In a coin hopper this lever carries the roller that each leaving coin pushes aside, and it signals the coin to a light barrier. Datum: pivot axis at the coin floor's top, z up; mm.

- Pivot: a fixed post, 6 across, from z -3 to -12.2, tapering 0.55°, with a 9.4 shoulder above and a 12 washer below.
- Roller: ball bearing 3 x 7 x 3 on a 3 x 12 dowel pin, 12.5 from the pivot, from z -0.6 to 2.4. Its mount passes through an arc slot, 8.05 wide, in the 2.5 thick floor; the slot's ends allow 30° of swing.
- A torsion spring, 9.8 inside, coils round the pivot from z -6.8 to -11.6. Its leg pushes the roller's mount back with 2 to 3 N.
- Light barrier: a 5 wide gap, z -14.4 to -6.6, 15 from the pivot, 86° behind the roller's rest position. It must be dark from 16° of swing to the end.
- Jams push with 50 N. 50,000 needed yearly.

It swings with every coin, so it is moulded in acetal, which runs on the post without grease. The acetal is coloured with carbon black, because natural acetal lets the barrier's infrared light through. The hub is 8.8 mm long with 0.2 mm of play, which keeps the lever from tipping under a load at the roller.

The arm is 2.5 mm thick and runs just under the floor. Where the roller's boss passes through the slot it is 7.6 mm across, wider than the 7 mm bearing, so the boss takes the blow at the slot's ends. A 4.3 mm ring on top touches only the bearing's inner race. The dowel pin presses 9 mm deep into a 2.92 mm bore.

The flag is a curved blade on a 15 mm radius, 1.6 mm thick, with 1.7 mm free on each side in the barrier's gap. Its leading edge stands 16 degrees short of the beam at rest, and it is long enough to keep the beam dark up to 30 degrees.

CAD program (CadQuery, mm):

```python
"""Pawl, about its pivot. Here z = 0 lies 10 mm above the coin floor's top."""

from math import cos, radians, sin, tan
import cadquery as cq

WALL, DRAFT, LEAST_DRAFT = 2.5, 1, 0.55
PLAY = 0.2
PRESS = 0.08
FLOOR = -10  # of the coin track
UNDER = FLOOR - WALL
POST_D = 6
HUB_D = 9.4
HUB_END = -22
PAWL_ARM = 12.5
PAWL_REST = 105
PAWL_TOP = UNDER - 0.7
PIN_D = 3
PIN_L = 12
PIN_BOSS = 7.6
ROLLER_H = 3
ROLLER_RING = 4.3
ROLLER_Z = FLOOR - 0.6
FLAG_R, FLAG_ARC, BEAM_ANGLE, COUNT_SWING = 15, 23, 19, 16  # a coin swings the pawl 21 degrees; the beam is dark from 16, and the coin is counted as it clears again


def polar(r, angle, about=(0, 0)):
    return about[0] + r * cos(radians(angle)), about[1] + r * sin(radians(angle))


def post(place, d, z0, z1, draft=DRAFT):
    """Round boss or hole, d across at z0, that narrows by the draft down to z1."""
    h = z0 - z1
    cone = cq.Solid.makeCone(
        d / 2, d / 2 - h * tan(radians(draft)), h, cq.Vector(*place, z0), cq.Vector(0, 0, -1)
    )
    return cq.Workplane(obj=cone)


PIN_FOOT = ROLLER_Z + ROLLER_H - PIN_L
FLAG_SPAN = (BEAM_ANGLE - COUNT_SWING - FLAG_ARC, BEAM_ANGLE - COUNT_SWING)

pin, centre, arm_under = polar(PAWL_ARM, PAWL_REST), (0, 0), PAWL_TOP - WALL

arm = (
    cq.Workplane("XY", origin=(0, 0, PAWL_TOP))
    .pushPoints([polar(PAWL_ARM / 2, PAWL_REST)])
    .slot2D(PAWL_ARM + PIN_BOSS - 2, PIN_BOSS - 2, PAWL_REST)
    .extrude(-WALL)
)
flag_arm = (
    cq.Workplane("XY", origin=(0, 0, PAWL_TOP))
    .polyline([(0, -3), *(polar(FLAG_R + 1.2, a) for a in (FLAG_SPAN[0], sum(FLAG_SPAN) / 2, FLAG_SPAN[1])), (0, 3)])
    .close()
    .extrude(-WALL)
)

# flag for the light barrier
start, end = FLAG_SPAN[0] + 3, FLAG_SPAN[1] - 3
flag_end = arm_under - 6.5
half_top = 1.6 / 2
half_end = half_top - 6.5 * tan(radians(DRAFT))


def flag_tip(side, angle):
    """Round end of the flag, half a cone about the end of its arc."""
    return (
        cq.Workplane("XZ")
        .polyline([
            (FLAG_R, arm_under),
            (FLAG_R + side * half_top, arm_under),
            (FLAG_R + side * half_end, flag_end),
            (FLAG_R, flag_end),
        ])
        .close()
        .revolve(180, (FLAG_R, 0), (FLAG_R, 1))
        .rotate((0, 0, 0), (0, 0, 1), angle)
    )


flag = (
    cq.Workplane("XZ")
    .polyline([
        (FLAG_R - half_top, arm_under),
        (FLAG_R + half_top, arm_under),
        (FLAG_R + half_end, flag_end),
        (FLAG_R - half_end, flag_end),
    ])
    .close()
    .revolve(end - start, (0, 0), (0, 1))
    .rotate((0, 0, 0), (0, 0, 1), start)
    .union(flag_tip(-1, start))
    .union(flag_tip(1, end))
)

# wider than the roller, so that it takes the blow at the slot's ends
stop = cq.Workplane("XY", origin=(*pin, PAWL_TOP)).circle(PIN_BOSS / 2).extrude(ROLLER_Z - 0.3 - PAWL_TOP)
ring = cq.Workplane("XY", origin=(*pin, PAWL_TOP)).circle(ROLLER_RING / 2).extrude(ROLLER_Z - PAWL_TOP)
pin_hole = cq.Workplane("XY", origin=(*pin, ROLLER_Z)).circle((PIN_D - PRESS) / 2).extrude(PIN_FOOT - ROLLER_Z)

pawl = (
    arm.union(flag_arm)
    .union(flag)
    .union(post(centre, HUB_D, PAWL_TOP, HUB_END))
    .union(post(pin, PIN_BOSS + 0.15, PAWL_TOP, PIN_FOOT - 1.2))
    .union(stop)
    .union(ring)
    .cut(post(centre, POST_D + PLAY, PAWL_TOP, HUB_END, draft=LEAST_DRAFT))
    .cut(pin_hole)
)

result = pawl
```
